- Left side wall of a small RC helicopter's drive train. Its inner face is 11 mm from the mast axis.
- Datum: mast axis and boom axis; x forward, z up, in mm.
- M2 screws: bearing blocks (±8, 21) and (±8, -9.5); swashplate guide (-33, 27.8), here a 2.2 mm tapping screw; posts (42, -30), (42, -18), (-54, -29), (-41, -19).
- Motor mount (21.6, -5), (43.6, -5) and boom clamp (-51, ±8.5), (-65, ±8.5): both must shift 0.5 each way along x to set gear mesh.
- Servos whose cases pass through the wall: 23 x 12, screws (5.1, 1), (-22.9, 1); 23 x 12, screws (-46.6, 18), (-18.6, 18); 20 x 9, screws (-87, -19), (-62.4, -19).
- Keep clear: a 60.6 gear on the mast, top face at z -14; an upright motor, 27.5 across, at x 32.6 above z -2.
- Loads: 12 N at a servo horn, 23 N at the gear teeth.
- One a year, outdoors.

Everything here is holes and openings in one plane, and only one is needed, so I cut it by laser from 1 mm 6061-T6 sheet and anodise it black. The outline follows the neighbours. Its lower edge runs at z = -13 over the gear, 1 mm clear, and drops in legs at both ends to reach the posts. In front the top edge steps down to z = -2.5, because the motor's radius of 13.75 is more than the 11 mm to this wall. At z = -2 it would be level with the motor's underside and leave no gap, so a slightly high edge would lift the motor off its mount. Now the gap is 0.5 mm, which still leaves 1.4 mm of metal above the mount's slots.

The fixed M2 screws get 2.2 mm holes. For the guide's 2.2 mm tapping screw, whose thread may measure up to 2.24, that would be no clearance at all, so the hole at (-33, 27.8) is 2.4 mm. Motor mount and boom clamp get slots 2.2 mm wide with 1 mm of travel, so both gear meshes can be set before tightening. Each servo window is 0.2 mm larger than its case on every side. Three more windows take out metal between the screw groups. The plate measures 137.5 x 65 mm.

CAD program (build123d, mm):

```python
"""Upper frame left, drawn flat: x is forward, y is the brief's z (up), and the thickness runs along z from the outer face at 0 toward the mast."""

import math
from collections import namedtuple
from build123d import *

X, Y, Z = Vector(1, 0, 0), Vector(0, 1, 0), Vector(0, 0, 1)
PITCH = {1.6: 0.35, 2: 0.4, 3: 0.5}
CLEAR_M2 = 2.2
CLEAR_TAPPING = 2.4  # for a 2.2 tapping screw
TAP_RUNOUT = 1.0
LEAD_IN = 0.3
FRAME_T = 1
UPPER_FRONT = [(-90.5, -25, 2), (-58, -34, 4), (-36, -34, 2), (-36, -13, 3), (36, -13, 3), (36, -34, 2), (47, -34, 2), (47, -2.5, 1), (22, -2.5, 2), (22, 12, 3), (12, 25, 3), (-16, 25, 3), (-24, 31, 2)]  # the front edge lies 0.5 under the motor
UPPER_BACK = {"left": [(-40, 31, 3), (-50.5, 25, 3), (-50.5, 12, 1)], "right": [(-36, 31, 2), (-48, 12, 3)]}
UPPER_TAIL = [(-69, 12, 2), (-76, -10, 3), (-90.5, -12, 2)]
UPPER_WINDOWS = [[(-47, -6.5, 2), (-29, -6.5, 2), (-29, 6.5, 2), (-47, 6.5, 2)], [(-60, -14, 2), (-47, -14, 2), (-47, -20, 2), (-60, -25.5, 2)], [(10, -2.5, 2), (17, -2.5, 2), (17, 10, 2), (10, 17, 1.5)]]
POSTS, MESH_SLOT = [(42, -30), (42, -18), (-54, -29), (-41, -19)], 1  # motor mount and boom block slide in slots, to set the gears' mesh
GROMMET, GROMMET_AT, GROMMET_NOTCH = (4, 6, 9, 1.5), (-38, 19.3), (4, 148)  # bore, hole, flange, its thickness; the notch's width and heading
BLOCK_H = 6
BLOCK_SCREW_X = 8
UPPER_BLOCK_Z = 24
LOWER_BLOCK_Z = -12.5
MOUNT_T = 6
MOUNT_SCREW_X = 11
MAIN_MODULE = 0.4
MAIN_TEETH = 150
PINION_TEETH = 13
MOTOR_X = MAIN_MODULE * (MAIN_TEETH + PINION_TEETH) / 2
MOTOR_Z = -2
Servo = namedtuple("Servo", "length width down up ear pitch axis horn")
SERVO, TAIL_SERVO = Servo(23, 12, 16, 5, 2, 28, 6.1, 15), Servo(20, 9, 14, 5, 2, 24.6, 4.7, 7)
SIDE_SERVO_AT, REAR_SERVO_AT, TAIL_SERVO_AT = (-3.5, 1), (-38, 18), (-80, -19)
GUIDE_SCREW = (-33, 27.8)
GUIDE_SCREWS = {"left": [GUIDE_SCREW], "right": [GUIDE_SCREW, (-27.5, GUIDE_SCREW[1])]}
BOOM_SCREWS = [(x, z) for x in (-51, -65) for z in (-8.5, 8.5)]


def seat(origin, z_dir=Z, x_dir=None):
    z_dir = Vector(z_dir).normalized()
    x_dir = Vector(x_dir) if x_dir is not None else Y if abs(z_dir.X) > 0.9 else X
    return Location(Plane(Vector(origin), x_dir - z_dir * x_dir.dot(z_dir), z_dir))


def rod(a, b, d, mode=Mode.ADD):
    a, b = Vector(a), Vector(b)
    add(Solid.make_cylinder(d / 2, (b - a).length, Plane(seat(a, b - a))), mode=mode)


def bore(a, b, d):
    rod(a, b, d, Mode.SUBTRACT)


def both(half):
    return -half, half


def rounded(points, closed=False):
    """Start, middle and end of the arc at each corner (x, y, z, radius)."""
    ends, n = [], len(points)
    for k, (*p, radius) in enumerate(points):
        p = Vector(*p)
        if not radius or not closed and k in (0, n - 1):
            ends.append((p, None, p))
            continue
        u, v = ((Vector(*points[j % n][:-1]) - p).normalized() for j in (k - 1, k + 1))
        half = math.radians(u.get_angle(v)) / 2
        reach = radius / math.tan(half)
        ends.append((p + u * reach, p + (u + v).normalized() * (radius / math.sin(half) - radius), p + v * reach))
    return ends


def path(points, closed=False):
    """Straight lines through the points, with an arc at each corner that has a radius."""
    ends, edges, n = rounded(points, closed), [], len(points)
    for k, (a, middle, b) in enumerate(ends):
        if middle is not None:
            edges.append(Edge.make_three_point_arc(a, middle, b))
        if closed or k < n - 1:
            edges.append(Edge.make_line(b, ends[(k + 1) % n][0]))
    return Wire(edges)


def outline(points, plane=Plane.XY):
    """A face from corners (u, v) or (u, v, radius)."""
    return plane * Face(path([(p[0], p[1], 0, p[2] if len(p) > 2 else 0) for p in points], closed=True))


def turned(profile, place=Location(), mode=Mode.ADD):
    """Revolves corners (radius, z) about the z of a place."""
    add(place * Solid.revolve(outline(profile, Plane.XZ), 360, Axis.Z), mode=mode)


def drill(bores):
    """A reamed hole has a lead-in."""
    for at, along, d, depth, kind in bores:
        at, along = Vector(at), Vector(along).normalized()
        bore(at - along * 0.01, at + along * depth, d)
        if kind == "tap":
            bore(at, at + along * (depth + TAP_RUNOUT), d - PITCH[d])
        if kind in ("ream", "chamfer"):
            turned([(0, 0), (d / 2 + LEAD_IN, 0), (d / 2 - 0.1, LEAD_IN + 0.1), (0, LEAD_IN + 0.1)], seat(at, along), Mode.SUBTRACT)


def servo_holes(s):
    return [s.axis - s.length / 2 + x for x in both(s.pitch / 2)]


def servo_cut(s, at, heading):
    """The window's corners and the two screws of a servo in a side plate; heading: 1 if its long end points forward."""
    x0, x1 = sorted(at[0] - heading * x for x in (s.axis + 0.2, s.axis - s.length - 0.2))
    z0, z1 = (at[1] + z for z in both(s.width / 2 + 0.2))
    return [(x, z, 0.8) for x, z in ((x0, z0), (x1, z0), (x1, z1), (x0, z1))], [(at[0] - heading * x, at[1]) for x in servo_holes(s)]


SIDE_WINDOW, SIDE_SERVO_SCREWS = servo_cut(SERVO, SIDE_SERVO_AT, -1)
REAR_WINDOW, REAR_SERVO_SCREWS = servo_cut(SERVO, REAR_SERVO_AT, 1)
TAIL_WINDOW, TAIL_SERVO_SCREWS = servo_cut(TAIL_SERVO, TAIL_SERVO_AT, 1)
BLOCK_SCREWS = [(x, z) for x in both(BLOCK_SCREW_X) for z in (UPPER_BLOCK_Z - BLOCK_H / 2, LOWER_BLOCK_Z + BLOCK_H / 2)]
MOUNT_SCREWS = [(MOTOR_X + x, MOTOR_Z - MOUNT_T / 2) for x in both(MOUNT_SCREW_X)]


def make_plate(face, thickness, windows, holes, d=CLEAR_M2, bores=(), slots=()):
    with BuildPart() as part:
        with BuildSketch():
            add(face)
            for window in windows:
                add(outline(window), mode=Mode.SUBTRACT)
            if holes:
                with Locations(*holes):
                    Circle(d / 2, mode=Mode.SUBTRACT)
            if slots:
                with Locations(*slots):
                    SlotCenterToCenter(MESH_SLOT, d, mode=Mode.SUBTRACT)
        extrude(amount=thickness, dir=Z)
        drill(bores)
    return part.part


def make_upper_frame(side):
    """The left plate carries the rear swash servo and the tail servo; the throttle lead lies in a notch of the right one."""
    holes, slots = BLOCK_SCREWS + POSTS + SIDE_SERVO_SCREWS, MOUNT_SCREWS + BOOM_SCREWS
    guide = [((x, z, 0), Z, CLEAR_TAPPING, FRAME_T, "drill") for x, z in GUIDE_SCREWS[side]]
    corners = UPPER_FRONT + UPPER_BACK[side] + UPPER_TAIL
    if side == "left":
        return make_plate(outline(corners), FRAME_T, [*UPPER_WINDOWS, SIDE_WINDOW, REAR_WINDOW, TAIL_WINDOW], holes + REAR_SERVO_SCREWS + TAIL_SERVO_SCREWS, bores=guide, slots=slots)
    with BuildSketch() as notched:
        add(outline(corners[1:-2] + [(-70, -12, 3)]))
        with Locations(Pos(*GROMMET_AT) * Rot(0, 0, GROMMET_NOTCH[1])):
            Circle(GROMMET[1] / 2, mode=Mode.SUBTRACT)
            Rectangle(GROMMET[2], GROMMET_NOTCH[0], align=(Align.MIN, Align.CENTER), mode=Mode.SUBTRACT)
    return make_plate(notched.face(), FRAME_T, [*UPPER_WINDOWS, SIDE_WINDOW], holes, bores=guide, slots=slots)


result = make_upper_frame('left')
```
